The elbow of our robot arm carries a motor and plugs that need a cover against coolant. This is its upper half, in plain sight. Datum: the elbow axis, x forward, z up from the joint with the lower half.

- The lower half's rim ends at x = -200 with 16 mm round corners. It is 96 mm wide at x = -184, 106 mm at -160, 116 mm at -100 and 120 mm from x = -30 to 50.
- At the front the hood ends at x = 50, round a cast head 100 mm across and centred on z = 0.
- Inside, the motor runs from x = -17 to -89, 40 mm wide, with its top at z = 57.
- M3 threads wait at (-112, ±28), z = 48, and at (28, 0), z = 49.

It bears its own weight and a leaning hand. Screw heads shouldn't stand out. We have no booth space to paint it. 400 a year, tooling spread over 2,000.

No painting and a visible, curved surface point to ABS moulded in colour; 2,000 pieces carry the mould. The wall is 2.5 mm, with 1.5° of draft upward from the joint.

The shape is a flattened arch, up to 64 mm high over the motor and lower toward the rear, where a 16 mm round closes it. The high shoulders of the arch clear the motor's corners without raising the whole hood. At the front, a round opening 106 mm across clears the cast head by 2 mm on top and 3 mm at the sides.

Coolant would run in through a bare gap to the plugs, and an opening of 104 mm would leave only 1 mm on top, too little for a seal. So a strip of closed-cell NBR sponge, 4 mm thick and 8 mm wide, is stuck over the head from joint to joint, flush with the head's front, and the edge of the opening squeezes it to between 2 and 3 mm. The joint with the lower half is a plain butt, which would leak too. A thin bead of neutral silicone seals it as far as the strip's ends; it is cut and laid anew whenever the hood comes off.

Three bosses reach down to the threaded seats, so tightening a screw presses plastic on metal and doesn't bend the roof. Each has an 8 mm well from outside, which hides an M3 head with a 7 mm washer.

Inside corners have a radius of half the wall, and the bosses stand on a quarter of it, to keep sink marks small. The gate is on the front rim, low beside the joint, where the forearm hides it until it rolls.

CAD program (build123d, mm):

```python
"""Upper hood. Here z counts from the elbow axis, so the joint with the lower half, the brief's z = 0, lies at z = 130."""

import math
from bisect import bisect
from collections import defaultdict, namedtuple
from functools import cache
from itertools import accumulate
from build123d import *

SHOULDER_X, SHOULDER_Z, UPPER_ARM, ELBOW_OFFSET, FOREARM, FLANGE_X = 100, 350, 250, 130, 250, 85
RANGE = {"J1": (-160, 160), "J2": (-45, 135), "J3": (50, 170), "J4": (-160, 160), "J5": (-120, 120), "J6": (-200, 200)}
OVERRUN = 1  # degrees from the controller's limit to where the stop's buffer touches
MOULD_DRAFT = 1.5
STOCK = 2
SHUT_OFF = 3  # the sides of a notch in a cover lean by this angle, where core and cavity meet
HEAD_HALF, HEAD_FRONT, HEAD_REAR, DECK_Z = 50, 50, -13, 98
ELBOW_PLATE, ELBOW_PLATE_Z, ELBOW_PLATE_SCREWS = (84, 24), 68, [(-33, 0), (33, 0)]
HOOD_WALL = 2.5
HOOD = [(x, -half, half, low, high, (3.2, 4.5), ELBOW_OFFSET) for x, half, low, high in
        ((-200, 48, 97, 166), (-160, 53, 93, 178), (-100, 58, 88, 191), (-30, 60, 85, 194), (HEAD_FRONT, 60, 84, 188))]
HOOD_EDGE = 16
NIP = 0.02
J1_SEAT = 62
CASE_SEAT = 106
J1_MOTOR_Z = 150
CHEEK_T, CARRIER_T, CARRIER_LIP, WEB_T = 10, 24, 5, 10
SUPPORT_BEARING = (60, 78, 10)
DOWEL = (3, 8)
ZERO_PIN = 4
J4_SEAT = 14
ROOT_X = 54
BAR_OUT = 46
J5_SEAT = -19
J6_SEAT = 67
PILLAR_TOP = 178
PLATE_T = 4
TIE_R = 54
X, Y, Z = Vector(1, 0, 0), Vector(0, 1, 0), Vector(0, 0, 1)
J2, J3, J4, J5 = Vector(SHOULDER_X, 0, SHOULDER_Z), Z * UPPER_ARM, Z * ELBOW_OFFSET, X * FOREARM  # each in the link before it
CUT = Mode.SUBTRACT
ASIDE = Mode.PRIVATE
PITCH = {2: 0.4, 2.5: 0.45, 3: 0.5, 4: 0.7, 5: 0.8, 6: 1, 8: 1.25}
CLEAR = {2.5: 2.9, 3: 3.4, 4: 4.5, 5: 5.5, 6: 6.6, 8: 9}


def sin(a):
    return math.sin(math.radians(a))


def cos(a):
    return math.cos(math.radians(a))


def tan(a):
    return math.tan(math.radians(a))


def plane(at, way, x=None):
    way = Vector(way)
    return Plane(Vector(at), x_dir=x if x is not None else X if abs(way.X) < 1e-6 else Z.cross(way), z_dir=way)


def polar(r, a, axis=Z):
    """A step of r square to the axis: from x toward y about z, from x toward z about y, from y toward z about x."""
    u, v = (X, Y) if abs(axis.Z) > 0.5 else (X, Z) if abs(axis.Y) > 0.5 else (Y, Z)
    return u * (r * cos(a)) + v * (r * sin(a))


def circle_of(centre, axis, pcd, count, start=0):
    return [Vector(centre) + polar(pcd / 2, start + 360 * k / count, axis) for k in range(count)]


def peg(at, way, d, length, draft=0, r=0):
    """A cylinder from a point along a direction, its ends rounded by r; with draft it narrows on the way."""
    solid = Solid.make_cone(d / 2, d / 2 - length * tan(draft), length, plane(at, way)) if draft else Solid.make_cylinder(d / 2, length, plane(at, way))
    return solid.fillet(r, solid.edges().filter_by(GeomType.CIRCLE)) if r else solid


def pad(at, way, size, r, height, draft=0, x=None):
    """A rectangle with round corners, drawn out along a direction."""
    with BuildPart(mode=ASIDE) as part:
        with BuildSketch(plane(at, way, x)):
            RectangleRounded(*size, r) if r else Rectangle(*size)
        extrude(amount=height, taper=draft)
    return part.part


def ridges(solid, parting):
    """The sharp outward edges of a solid, above the parting."""
    normals = defaultdict(list)
    for face in solid.faces():
        for edge in face.edges():
            if parting.to_local_coords(edge @ 0.5).Z > 0.1:
                normals[edge].append(face.normal_at(edge @ 0.5))
    return [edge for edge, n in normals.items() if n[0].get_angle(n[-1]) > 30 and not solid.is_inside(edge @ 0.5 + (n[0] - n[-1]) * 0.05)]


def section(x, y0, y1, z0, z1, n, mid, slope, half_of):
    """The upper (1) or lower (-1) half of the outline across X at x. n: 2 an ellipse, 6 nearly square."""
    y, half = (y0 + y1) / 2, (y1 - y0) / 2
    high, power = (z1 - mid, n[0]) if half_of > 0 else (z0 - mid, n[1])
    lean = min(slope * abs(high), 0.6 * half)
    turns = [k * math.pi / 400 for k in range(401)]
    rise = [abs(math.sin(t)) ** (2 / power) if 0 < k < 400 else 0 for k, t in enumerate(turns)]
    fine = [Vector(x, y + (half - lean * r) * math.copysign(abs(math.cos(t)) ** (2 / power), math.cos(t)), mid + high * r) for t, r in zip(turns, rise)]
    run = [0, *accumulate((b - a).length for a, b in zip(fine, fine[1:]))]
    spots = [(bisect(run, s := run[-1] * k / 12) - 1, s) for k in range(1, 12)]
    points = [fine[0], *(fine[i] + (fine[i + 1] - fine[i]) * ((s - run[i]) / (run[i + 1] - run[i])) for i, s in spots), fine[-1]]
    ways = [Vector(0, -lean, way * high).normalized() * (run[-1] / 12) for way in (1, -1)]
    return Wire([Edge.make_spline(points, ways, parameters=list(range(13)), scale=False), Edge.make_line((x, y0, mid), (x, y1, mid))])


def rounded(row, depth):
    """Rows that close a flat end with an edge of that radius."""
    x, y0, y1, z0, z1, n, mid = row
    return [(x + depth * (1 - math.sqrt(1 - f * f)), y0 + (edge := abs(depth) * (1 - f)), y1 - edge, z0 + edge, z1 - edge, n, mid)
            for f in (0.12, 0.2, 0.3, 0.4, 0.5, 0.6, 0.7, 0.8, 0.87, 0.93, 0.97, 0.99, 1)]


def even(rows, count=28):
    """Rows at even steps, on curves that pass through the given ones and never overshoot them."""
    flat = [r[:5] for r in rows]
    steps = [math.hypot(b[0] - a[0], max(abs(v - u) for u, v in zip(a[1:], b[1:]))) for a, b in zip(flat, flat[1:])]
    rates = [[(v - u) / h for u, v in zip(a, b)] for a, b, h in zip(flat, flat[1:], steps)]
    slopes = [rates[0], *([2 * p * q / (p + q) if p * q > 0 else 0 for p, q in zip(a, b)] for a, b in zip(rates, rates[1:])), rates[-1]]
    out = []
    for i in range(count):
        s, k = i * sum(steps) / (count - 1), 0
        while k < len(steps) - 1 and s > steps[k]:
            s, k = s - steps[k], k + 1
        t, h = s / steps[k], steps[k]
        out.append((*((1 + 2 * t) * (1 - t) ** 2 * a + t * (1 - t) ** 2 * h * p + t * t * (3 - 2 * t) * b + t * t * (t - 1) * h * q
                      for a, b, p, q in zip(flat[k], flat[k + 1], slopes[k], slopes[k + 1])), *rows[0][5:]))
    return out


@cache
def hood_skin(half_of, inset=0):
    """The upper (1) or lower (-1) half of the hood; its two end faces are drafted."""
    rows = [(x, y0 + inset, y1 - inset, z0 + inset, z1 - inset, n, mid) for x, y0, y1, z0, z1, n, mid in HOOD]
    rows = rounded((rows[0][0] + inset, *rows[0][1:]), HOOD_EDGE - inset) + rows[1:-1] + [(HEAD_FRONT + 2, *rows[-1][1:])]
    with BuildPart(mode=ASIDE) as skin:
        add(Solid.make_loft([section(*row, tan(MOULD_DRAFT), half_of) for row in even(rows)]))
        for x, way in ((HOOD[0][0] + 0.5, 1), (HEAD_FRONT, -1)):
            split(bisect_by=plane((x + way * inset, 0, ELBOW_OFFSET), (way * cos(MOULD_DRAFT), 0, -half_of * sin(MOULD_DRAFT))))
    return skin.part


Cut = namedtuple("Cut", "kind spots way d depth through opening size x arc pitch", defaults=(False, 0, None, None, None, None))


def tapped(spots, way, m, depth, through=False, pitch=None):
    return Cut("tap", [Vector(p) for p in spots], way, m, depth, through, pitch=pitch or PITCH[m])


def drilled(spots, way, d, depth):
    return Cut("drill", [Vector(p) for p in spots], way, d, depth, True)


def reamed(spots, way, d, depth, through=True):
    return Cut("ream", [Vector(p) for p in spots], way, d, depth, through)


def pocket(spots, way, d, depth, opening=0):
    return Cut("pocket", [Vector(p) for p in spots], way, d, depth, opening=opening)


def bored(at, way, d, depth, opening=0):
    """A seat with a lead-in; up to 100 across it is fine-bored."""
    return Cut("bore", [Vector(at)], way, d, depth, opening=opening)


def spot_faced(spots, way, d, stock=STOCK + 1, opening=0):
    return pocket([Vector(p) + way * stock for p in spots], way, d, stock, opening)


def faced(at, way, size, stock=STOCK + 1, x=None):
    return Cut("face", [Vector(at) + way * stock], way, 0, stock, size=size, x=x)


def window(at, way, size, r, depth, x=None):
    return Cut("window", [Vector(at)], way, 2 * r, depth, size=size, x=x)


def groove(centre, way, r, angles, width, depth):
    return Cut("groove", [Vector(centre)], way, width, depth, arc=[Vector(centre) + polar(r, a, way) for a in (angles[0], sum(angles) / 2, angles[1])])


LEAD_IN, REAMED_OFF, REAMER_ROOM = 0.5, 0.2, 1


def machine(cuts):
    """Takes the cuts from the part that is being built."""
    for cut in cuts.values() if isinstance(cuts, dict) else cuts:
        down = -cut.way
        if cut.kind in ("face", "window"):
            add(pad(cut.spots[0], down, cut.size, cut.d / 2, cut.depth, x=cut.x), mode=CUT)
        elif cut.kind == "keyseat":
            with BuildSketch(plane(cut.spots[0], down, cut.x), mode=ASIDE) as slot:
                SlotOverall(*cut.size)
            extrude(slot.sketch, cut.depth, dir=down, mode=CUT)
        elif cut.kind == "groove":
            top = plane(cut.spots[0], down)
            with BuildSketch(top, mode=ASIDE) as slot:
                SlotArc(Edge.make_three_point_arc(*((q.X, q.Y) for q in map(top.to_local_coords, cut.arc))), cut.d)
            extrude(slot.sketch, cut.depth, dir=down, mode=CUT)
        else:
            r, steps = cut.d / 2, [(cut.d / 2, 0), (cut.d / 2, cut.depth)]
            if cut.kind == "bore":
                steps[:1] = [(r + LEAD_IN, 0), (r, LEAD_IN)]
            if cut.kind == "tap" and not cut.through:
                core = r - cut.pitch / 2
                steps += [(core, cut.depth), (core, cut.depth + 3 * cut.pitch)]
            if cut.kind == "ream" and not cut.through:
                steps += [(r - REAMED_OFF / 2, cut.depth), (r - REAMED_OFF / 2, cut.depth + REAMER_ROOM)]
            outline = Face(Wire.make_polygon([(0, 0, 0), *((a, 0, b) for a, b in steps), (0, 0, steps[-1][1])]))
            tool = Solid.revolve(outline, 360, Axis.Z)
            add([plane(p, down) * tool for p in cut.spots], mode=CUT)


Pulley = namedtuple("Pulley", "name pitch teeth bore width flanges hub screw")
NARROW_PULLEY = Pulley("Narrow pulley", 3, 24, 8, 7, 1, None, 3)
Belt = namedtuple("Belt", "length width back driver driven")
BELT = {"J1": Belt(228, 9, 1.2, Pulley("J1 motor pulley", 3, 26, 11, 11, 2, (24, 7), 3), Pulley("J1 pulley", 3, 60, 38, 11, 1, (52, 7), 3)),
        "J2": Belt(425, 9, 1.7, Pulley("J2 motor pulley", 5, 24, 11, 11, 2, (28, 7), 4), Pulley("J2 pulley", 5, 24, 11, 11, 1, (28, 7), 4)),
        "J3": Belt(261, 6, 1.2, Pulley("J3 motor pulley", 3, 24, 8, 7, 2, (20, 6), 3), Pulley("J3 pulley", 3, 24, 8, 7, 1, (20, 4.5), 3)),
        "J4": Belt(186, 6, 1.2, NARROW_PULLEY, Pulley("J4 pulley", 3, 48, 25, 9, 1, (38, 7), 3)),
        "J5": Belt(309, 6, 1.2, Pulley("J5 motor pulley", 3, 24, 8, 7, 2, None, 3), NARROW_PULLEY)}


def centres(b):
    """Centre distance of a belt's pulleys."""
    free, step = b.length - b.driver.pitch * (b.driver.teeth + b.driven.teeth) / 2, b.driver.pitch * (b.driven.teeth - b.driver.teeth) / math.pi
    return (free + math.sqrt(free * free - 2 * step * step)) / 4


Pivot = namedtuple("Pivot", "size ratio grams rim body pilot length output out_pcd out_m ring_pcd wave centre cheek carrier_m pulley_y motor_angle tie_angle")
PIVOT = {"J2": Pivot(25, 120, 1500, 107, 86, 67, 46, 58, 42, 8, 96, 61, J2, 76, 5, 91, 249, 90),
         "J3": Pivot(20, 100, 980, 93, 72, 56, 38, 45, 32, 6, 82, 49, J3, 66, 4, 79, 227, 115)}
ZERO_ANGLE = 50
Hollow = namedtuple("Hollow", "output output_to pilot out_pcd out_screws case case_from case_to case_pcd case_screws case_start m shaft bore length wave")
HOLLOW = {"J1": Hollow(90, 19.5, 60, 77, 12, 115, 20, CASE_SEAT - J1_SEAT, 102, 12, 0, 4, 38, 29, 71, 61),
          "J4": Hollow(64, 16.5, 45, 54, 8, 84, 17, ROOT_X - J4_SEAT, 74, 6, 45, 3, 25, 19, 65, 43)}
MOTOR_AT = {j: p.centre + Y * p.cheek + polar(centres(BELT[j]), p.motor_angle, Y) for j, p in PIVOT.items()}
MOTOR_AT["J1"] = Vector(-centres(BELT["J1"]), 0, J1_MOTOR_Z)
MOTOR_AT["J4"] = J4 + X * (HEAD_REAR - PLATE_T) + Z * centres(BELT["J4"])
MOTOR_AT["J5"] = J5 - Y * BAR_OUT - X * centres(BELT["J5"])
MOTOR_PLANE = {"J1": plane(MOTOR_AT["J1"], -Z, X), "J2": plane(MOTOR_AT["J2"], Y, Z),
               "J3": plane(MOTOR_AT["J3"], Y, -polar(1, PIVOT["J3"].motor_angle, Y)),
               "J4": plane(MOTOR_AT["J4"], X, -Z), "J5": plane(MOTOR_AT["J5"], -Y, X), "J6": plane(X * (J6_SEAT - 27), X, Z)}
SMALL_PLATE_SLOTS = [(x, y) for x in (3, 15) for y in (-28, 28)]
Stop = namedtuple("Stop", "r angle peg buffer length")
STOP = {"J1": Stop(72, 0, 20, 26, 12), "J2": Stop(62, 180, 20, 26, 12), "J3": Stop(56, 265, 15, 20, 10), "J4": Stop(37, 45, 6, 9, 7), "J5": Stop(29, 0, 6, 9, 7)}


def stop_angles(joint, width):
    """Centres of the two round seats of that width in which a stop's buffer lands."""
    s, (low, high) = STOP[joint], RANGE[joint]
    zero, reach = s.angle - 90 * (joint == "J3"), OVERRUN - math.degrees((width - s.buffer) / 2 / s.r)
    return zero + low - reach, zero + high + reach


def output_dowel(joint):
    """Where the dowel stands in a reducer's output face."""
    if joint in PIVOT:
        return polar(PIVOT[joint].output / 2 - 3.5, 22.5)
    return X * HOLLOW[joint].out_pcd / 2 if joint in HOLLOW else polar(12, 90) if joint == "J5" else polar(8, 45)


def hollow_case(joint):
    h = HOLLOW[joint]
    return circle_of(Z * h.case_to, Z, h.case_pcd, h.case_screws, h.case_start)


def on_motor(joint, spots, z=0):
    return [MOTOR_PLANE[joint].from_local_coords((x, y, z)) for x, y, *_ in spots]


def output_y(p):
    return p.cheek + CARRIER_LIP - CARRIER_T - p.length


OUTPUT = {"J1": plane(Z * J1_SEAT, Z), **{j: plane(Y * output_y(p), Y) for j, p in PIVOT.items()}, "J4": plane(X * ROOT_X, -X, Y),
          "J5": plane(Y * J5_SEAT, -Y), "J6": plane(X * (J6_SEAT + 8 - FLANGE_X), -X, Z)}


def dowel_seat(joint, depth):
    return reamed([OUTPUT[joint].from_local_coords(output_dowel(joint))], OUTPUT[joint].z_dir, DOWEL[0], depth)


def drum_cuts(joint):
    """Seats in the drum that turns on a pivot."""
    p, s = PIVOT[joint], STOP[joint]
    end, out, tie = p.cheek - CHEEK_T - 2, output_y(p), polar(TIE_R, p.tie_angle, Y)
    return {"left end": spot_faced([Y * end], Y, 2 * p.cheek + 18 - 6 * (joint == "J3"), opening=2 * p.cheek - 10),
            "boss": spot_faced([Y * (out + 2)], Y, p.output + 12),
            "output seat": bored(Y * (out + 2), Y, p.output, 2),
            "output": drilled(circle_of(Y * out, Y, p.out_pcd, 8), Y, CLEAR[p.out_m], WEB_T + STOCK),
            "output dowel": dowel_seat(joint, WEB_T + STOCK),
            "right end": spot_faced([-Y * end], -Y, 2 * p.cheek + 18 - 6 * (joint == "J3"), opening=64),
            "bearing seat": bored(-Y * end, -Y, SUPPORT_BEARING[1] - NIP, SUPPORT_BEARING[2], 64),
            "bearing shoulder": pocket([-Y * (end - 10)], -Y, 74, s.length - 6, 64),
            "screw face": spot_faced([Y * (out - WEB_T)], -Y, p.out_pcd + 18),
            "tie hole": pocket([tie - Y * end], -Y, 21, s.length + 7),
            "tie face": spot_faced([tie + Y * (out - WEB_T + 1)], -Y, 21),
            "tie": tapped([tie + Y * (out - WEB_T + 1)], -Y, 4, 7, True),
            "drum zero": reamed([polar(s.r, ZERO_ANGLE, Y) - Y * end], -Y, ZERO_PIN, 6, False),
            "stop groove": groove(-Y * end, -Y, s.r, stop_angles(joint, s.buffer + 1), s.buffer + 1, s.length)}


ELBOW_FACE, J4_ZERO = plane((HEAD_FRONT - 2, 0, ELBOW_PLATE_Z), X, Y), Vector(0, 36.5, -28.5)
J4_UNIT = plane(J4 + X * ROOT_X, -X, Y)
ELBOW_CUTS = {
    **drum_cuts("J3"),
    "front": faced(J4 + X * HEAD_FRONT, X, (110, 110), 4),
    "reducer seat": bored(J4 + X * HEAD_FRONT, X, HOLLOW["J4"].case, HEAD_FRONT - J4_SEAT, 46),
    "reducer": tapped(map(J4_UNIT.from_local_coords, hollow_case("J4")), X, 3, 9),
    "roll zero": reamed([J4 + J4_ZERO + X * HEAD_FRONT], X, ZERO_PIN, 8, False),
    "plate seat": window(ELBOW_FACE.offset(2).origin, X, (ELBOW_PLATE[0] + 1, ELBOW_PLATE[1] + 1), 3.5, 2, Y),
    "tie window": window(ELBOW_FACE.origin, X, (54, 16), 6, 10, Y),
    "plate": tapped(map(ELBOW_FACE.from_local_coords, ELBOW_PLATE_SCREWS), X, 3, 5, True),
    "rear": window(J4 + Vector(HEAD_REAR - 4, 0, 14), -X, (116, 84), 11, 4),
    "pulley room": pocket([J4 + X * HEAD_REAR], -X, 56, J4_SEAT - HEAD_REAR + 1, 46),
    "belt room": window(J4 + Vector(HEAD_REAR, 0, 34), -X, (41, 58), 11, 17),
    "motor plate": tapped(on_motor("J4", SMALL_PLATE_SLOTS, PLATE_T), -X, 4, 9),
    "bond": tapped([(HEAD_REAR, y, 114) for y in (-39, 39)], -X, 4, 9),
    "deck": window((-39, 0, DECK_Z + 3), Z, (45, 120), 9, 3),
    "hood plate": tapped([(x, y, DECK_Z) for x in (-42, -32) for y in (-41, 41)], Z, 4, 9),
    "hood face": spot_faced([J4 + Vector(28, 0, HEAD_HALF - 1)], Z, 16),
    "hood": tapped([J4 + Vector(28, 0, HEAD_HALF - 1)], Z, 3, 7.5, True)}
Moulding = namedtuple("Moulding", "skin room wells openings notches holes", defaults=((), (), (), ()))
WELL_D, WELL_R, NOTCH_RUN = 8, 0.5, 70


def cover_room(room, parting, wall, bosses=()):
    """The hollow of a cover. Its walls meet in a radius of half the wall, and bosses and ribs stand on a quarter"""
    with BuildPart(mode=ASIDE) as hollow:
        add(room)
        if corners := ridges(hollow.solid(), parting):
            fillet(corners, wall / 2)
        if bosses:
            add(bosses, mode=CUT)
            fillet(ridges(hollow.solid(), parting), wall / 4)
    return hollow.part


def screw_wells(seats, way, wall):
    """Bosses and wells for M3 screws that sit below the surface; each boss stands on its seat."""
    return ([peg(p, way, WELL_D + 2 * wall, 24, -2) for p in seats],
            [peg(p + way * wall, way, WELL_D, 24, -2, WELL_R) + peg(p, way, CLEAR[3], wall + 1) for p in seats])


PILLARS = [Vector(-112, y, DECK_Z) for y in (-28, 28)]
HOOD_SCREWS = [Vector(-86, y, DECK_Z) for y in (-28, 28)]


def hood(half_of):
    if half_of > 0:
        seats = [Vector(p.X, p.Y, PILLAR_TOP) for p in PILLARS] + ELBOW_CUTS["hood"].spots
        opening = peg(J4 + Vector(HEAD_FRONT - 8, 0, -1), X, 2 * HEAD_HALF + 6, NOTCH_RUN)  # its edge squeezes a 4 mm sponge strip on the head to 2 to 3 mm
    else:
        seats = PILLARS + HOOD_SCREWS
        opening = pad(J4 + Vector(NOTCH_RUN / 2, 0, 1), -Z, (2 * HEAD_HALF + 7 + NOTCH_RUN, 2 * HEAD_HALF + 6), 5, 60, SHUT_OFF)
    bosses, wells = screw_wells(seats, Z * half_of, HOOD_WALL)
    return Moulding(hood_skin(half_of), cover_room(hood_skin(half_of, HOOD_WALL), plane(J4, Z * half_of), HOOD_WALL, bosses), wells, notches=[opening])


m = hood(1)

with BuildPart() as part:
    add(m.skin)
    for tool in (m.room, *m.wells, *m.openings, *m.notches):
        add(tool, mode=CUT)
    machine(m.holes)

result = part.part
```
